- Frame of one vertical arm joint: it ties a motor plate above and a foot plate below to the link behind. Twelve a year.
- Datum: the joint axis and the foot plate's top face.
- Link behind: an upright face 47 mm behind the axis, with 3 mm dowels at ±7 mm and M3 threads at ±12 mm, all 28 mm high.
- Motor plate: M4 holes 32 mm behind the axis at ±10 mm; 3 mm dowels 27 mm behind at ±15.5 mm. It must lie square to the link's face.
- Foot plate: M4 holes under those of the motor plate. It shifts to follow the bearing.
- Between the plates turns a hub, 25 mm across and 47 mm high. A bar on it, 30 mm wide and 22 to 25 mm high, carries the next link or the hand. Its tail sweeps a 27 mm radius; at the wrist its other end, 19 to 31 mm high with its lug, swings in from either side, so both sides stay open.
- At the wrist, the hand's flat back, 46 mm from the axis, turns 127° either way.
- Load: 3.5 N m about the axis, with 15 N level.

A short piece of 50 × 25 × 3 mm aluminium channel, open toward the axis, holds both plates and lets the bar sweep between its flanges.

Extruded flanges aren't square enough to align a motor. Each is skimmed by 0.3 mm, square to the web, which leaves 49.4 mm of height and 2.4 mm over the hub.

The length of 40 mm comes from the wrist. At 127° the hand's back passes the channel's rear corner by 46 − (47 × 0.602 + 20 × 0.799) = 1.7 mm; a 45 mm piece would be struck.

At the web the load is 3.5 + 15 × 0.047 = 4.2 N m, at most 175 N on a screw over the 24 mm spacing. Dowels enter one close hole and one slot, both in the web and in the upper flange. The lower flange has none, so the foot plate can shift. Holes of 5.4 mm in both flanges take M4 clinch nuts, since 2.7 mm is thin for a thread.

The part in FreeCAD (millimetres):

```python
"""Joint channel."""

import FreeCAD as App
import Part
from FreeCAD import Vector

CLEAR = {2.5: 2.9, 3: 3.4, 4: 4.5, 5: 5.5}
CLINCH_HOLE = 5.4
DOWEL_MOUTH = 3.6
DOWEL_SLIP = 3.02
DOWEL_SLOT = 0.6  # the second hole of each pair here is so much longer than wide, toward the first: its pitch may differ from the dowels' by 0.3
JOINT_W = 40
JOINT_BACK = 47
CHANNEL_Z, CHANNEL_STOCK, CHANNEL_FLANGE, CHANNEL_T, SKIM = 27, 50, 25, 3, 0.3  # channel 50 x 25 x 3; both flanges are skimmed square to the web
CHANNEL_H, FLANGE_T = CHANNEL_STOCK - 2 * SKIM, CHANNEL_T - SKIM
PLATE_SCREW_X, PLATE_SCREW_Y = -32, 10
PLATE_DOWEL_X = -27
PLATE_DOWEL_Y = 15.5
WEB_DOWEL_Y = 7
BAR_T = 3
BAR_Z = 49
BAR_TOP = BAR_Z + BAR_T
LUG_T = 6
WEB_SCREW_Y = 12
WEB_SCREW_Z = BAR_TOP + LUG_T / 2
UP = Vector(0, 0, 1)
DOWN = Vector(0, 0, -1)
RIGHT = Vector(1, 0, 0)
BOTH = (-1, 1)


def holes(d, at, way, depth):
    return [Part.makeCylinder(d / 2, depth, p, way) for p in at]


def make_slot(d, at, way, depth, sink, along):
    side = along.cross(way)
    r, mouth, sink_depth = d / 2, sink / 2, (sink - d) / 2

    def profile(origin, points):
        corners = [origin + side * u + way * t for u, t in points]
        return Part.Face(Part.makePolygon(corners + corners[:1]))

    middle = [(-mouth, 0), (mouth, 0), (r, sink_depth), (r, depth), (-r, depth), (-r, sink_depth)]
    parts = [profile(at - along * (DOWEL_SLOT / 2), middle).extrude(along * DOWEL_SLOT)]
    for v in BOTH:
        centre = at + along * (v * DOWEL_SLOT / 2)
        half = [(0, 0), (v * mouth, 0), (v * r, sink_depth), (v * r, depth), (0, depth)]
        parts.append(profile(centre, half).revolve(centre, way, 180))
    return parts[0].multiFuse(parts[1:]).removeSplitter()


def slip_holes(pair, way, through):
    """For two dowels that stand in the mate: the hole locates, the slot only clocks."""
    hole, slot = pair
    along = (slot - hole).normalize()
    sink_depth = (DOWEL_MOUTH - DOWEL_SLIP) / 2
    return [
        *holes(DOWEL_SLIP, [hole], way, through),
        Part.makeCone(DOWEL_MOUTH / 2, DOWEL_SLIP / 2, sink_depth, hole, way),
        make_slot(DOWEL_SLIP, slot, way, through, DOWEL_MOUTH, along),
    ]


def level(points, z):
    return [Vector(x, y, z) for x, y in points]


def across(x, points, lift=0):
    return [Vector(x, y, z - lift) for y, z in points]


WEB_SCREWS, WEB_DOWELS = ([(v * y, WEB_SCREW_Z) for v in BOTH] for y in (WEB_SCREW_Y, WEB_DOWEL_Y))
PLATE_SCREWS = [(PLATE_SCREW_X, v * PLATE_SCREW_Y) for v in BOTH]
PLATE_DOWELS = [(PLATE_DOWEL_X, v * PLATE_DOWEL_Y) for v in BOTH]
WEB_HOLES = holes(CLEAR[3], across(-JOINT_BACK, WEB_SCREWS, CHANNEL_Z), RIGHT, CHANNEL_T) + slip_holes(across(-JOINT_BACK, WEB_DOWELS, CHANNEL_Z), RIGHT, CHANNEL_T)
FLANGE_HOLES = holes(CLINCH_HOLE, level(PLATE_SCREWS, CHANNEL_H), DOWN, FLANGE_T) + holes(CLINCH_HOLE, level(PLATE_SCREWS, 0), UP, FLANGE_T)
FLANGE_SEATS = slip_holes(level(PLATE_DOWELS, CHANNEL_H), DOWN, FLANGE_T)

channel = Part.makeBox(CHANNEL_FLANGE, JOINT_W, CHANNEL_H, Vector(-JOINT_BACK, -JOINT_W / 2, 0))
channel = channel.cut(Part.makeBox(CHANNEL_FLANGE, JOINT_W, CHANNEL_H - 2 * FLANGE_T, Vector(CHANNEL_T - JOINT_BACK, -JOINT_W / 2, FLANGE_T)))
for tool in WEB_HOLES + FLANGE_HOLES + FLANGE_SEATS:
    channel = channel.cut(tool)

result = channel.removeSplitter()
Part.show(result)
```
